This is the small decorative badge on the front of a luggage padlock. It carries the emblem and nothing else. It sits in a hexagonal recess in a black ABS cover, 0.15 mm deep. The recess measures 9.7 mm between its left and right points and 6.1 mm between its level top and bottom edges, which are 3.3 mm long before the corners are rounded to 0.4 mm.

The lock's dials stand 0.4 mm out of the same face, and the badge must stay below them so that it doesn't catch on clothing. Expect rain, rubbing and knocks from other cases. There is no access from behind once the lock is closed up. Quantity: 300,000 a year.

A flat plate is enough, since the emblem can be painted on. I blank it from brass strip, which does not rust under chipped paint, then tumble off the burr and paint it.

The outline follows the recess with 0.1 mm of room all round: 9.5 mm across the points and 5.9 mm across the level edges, with 0.3 mm corners that a punch can hold. At 0.4 mm thick it stands 0.25 mm out of the cover, which leaves it 0.15 mm below the dials before paint. The recess edge shields the lower part of its rim from being picked at. With no access from behind, it is bonded in, so the back stays plain and needs no pins.

The model, in CadQuery:

```python
"""Badge. A plain plate; its emblem is paint."""

import cadquery as cq

SMALL_R = 0.3  # corners of punches and cores
BADGE_W = 9.8
BADGE_H = 5.9
BADGE_FLAT = 3.2
BADGE_T = 0.4

w, h, flat = BADGE_W / 2, BADGE_H / 2, BADGE_FLAT / 2

result = (
    cq.Workplane("XY")
    .polyline([(w, 0), (flat, h), (-flat, h), (-w, 0), (-flat, -h), (flat, -h)])
    .close()
    .extrude(BADGE_T)
    .edges("|Z")
    .fillet(SMALL_R)
)
```
